This is one gear of a miniature reduction train that winds the springs of a leaping robot. It is driven by a 10-tooth pinion of module 0.3, with a 20 degree pressure angle and a profile shift of +0.3, on a parallel shaft 5.85 mm away.

The gear is pressed onto the turned-down end of a 13-tooth acetal pinion. That seat measures 3.87 mm over its tooth stubs and is 1.2 mm long from its shoulder to the pinion's end, which runs next to the gearbox wall. Datum is the shoulder.

It passes 1.2 N mm at about 860 rpm, greased, in an open box above fresh water. We build five a year and can't pay for a mould.

The centre distance settles the teeth: 2 × 5.85 / 0.3 − 10 = 29. A profile shift of −0.3 balances the pinion's +0.3 and keeps the standard centres. The tip diameter is 9.1 mm.

With no mould, I turn and bore the blank from acetal bar in one chucking, then hob it on its bore, so teeth and bore stay concentric. Acetal runs well on a greased acetal pinion. All 0.08 mm of backlash comes off this wheel, which leaves the small pinion's teeth at full thickness.

The face is 1.1 mm, just inside the 1.2 mm seat, so nothing stands out toward the wall. The load is 1.2 / 4.35 = 0.28 N at the teeth. At the tip of a single tooth, 0.67 mm above a root 0.41 mm thick, it makes 6 × 0.28 × 0.67 / (1.1 × 0.41²) = about 6 MPa, which acetal bears easily. The 3.8 mm bore is 0.07 mm under the seat, and the tooth stubs bite into it like a knurl. A lead-in starts the press.

The part in FreeCAD (millimetres):

```python
"""Second wheel. z = 0 is the face toward the gearbox wall; the face with the lead-in, at z = 1.1, goes on first and stops on the pinion's shoulder."""

import math
import FreeCAD as App
import Part
from FreeCAD import Vector


def toward(start, length, angle):
    """The point at a distance from start, at an angle from the first axis to the second."""
    return start + Vector(length * math.cos(math.radians(angle)), length * math.sin(math.radians(angle)), 0)


LEAD_IN = 0.2
SECOND_WHEEL = (0.3, 29, -0.3, 9.1)
PRESSURE_ANGLE = 20
BACKLASH = 0.08  # all of it comes off the wheels and the incomplete gears


def root_d(gear):
    return gear[0] * (gear[1] - 2.5 + 2 * gear[2])


FINE_FACE = 1.1
SECOND_SEAT = (3.8, 1.2)  # (the wheel's bore, length); turned-down teeth bite like a knurl


def ring(d, bore, length):
    """A ring with a through bore and a lead-in at the top."""
    blank = Part.makeCylinder(d / 2, length)
    blank = blank.cut(Part.makeCylinder(bore / 2, length))
    return blank.cut(Part.makeCone(bore / 2, bore / 2 + LEAD_IN, LEAD_IN, Vector(0, 0, length - LEAD_IN)))


def tooth_spaces(gear, length, backlash=0.0):
    """All the involute spaces of a spur gear that has a tooth on +x."""
    module, teeth, shift, tip = gear
    angle = math.radians(PRESSURE_ANGLE)
    base, root, top = module * teeth / 2 * math.cos(angle), root_d(gear) / 2, tip / 2 + 0.05

    def flank(r, side):
        roll = math.acos(min(base / r, 1))
        half_tooth = (math.pi / 2 + 2 * shift * math.tan(angle) - backlash / module) / teeth + math.tan(angle) - angle - math.tan(roll) + roll
        return toward(Vector(0, 0, 0), r, side * math.degrees(math.pi / teeth - half_tooth))

    start = max(base, root)
    radii = [start + (top - start) * (k / 5) ** 1.5 for k in range(6)]
    edges = []
    for side in (1, -1):
        curve = Part.BSplineCurve()
        curve.interpolate([flank(r, side) for r in radii])
        edges.append(curve.toShape())
        if root < base:
            edges.append(Part.LineSegment(flank(root, side), flank(base, side)).toShape())
    edges.append(Part.Arc(flank(root, 1), Vector(root, 0, 0), flank(root, -1)).toShape())
    edges += Part.makePolygon([flank(top, 1), Vector(top + module, 0, 0), flank(top, -1)]).Edges

    wire = Part.Wire(Part.sortEdges(edges)[0])
    space = Part.Face(wire).extrude(Vector(0, 0, length))
    return [space.rotated(Vector(0, 0, 0), Vector(0, 0, 1), (k + 0.5) * 360 / teeth) for k in range(teeth)]


gear = SECOND_WHEEL
backlash = BACKLASH

spur = ring(gear[3], SECOND_SEAT[0], FINE_FACE)
spur.rotate(Vector(0, 0, 0), Vector(0, 0, 1), 180)  # the rim's seam falls in a tooth space
spur = spur.cut(tooth_spaces(gear, FINE_FACE, backlash))

result = spur
Part.show(result)
```
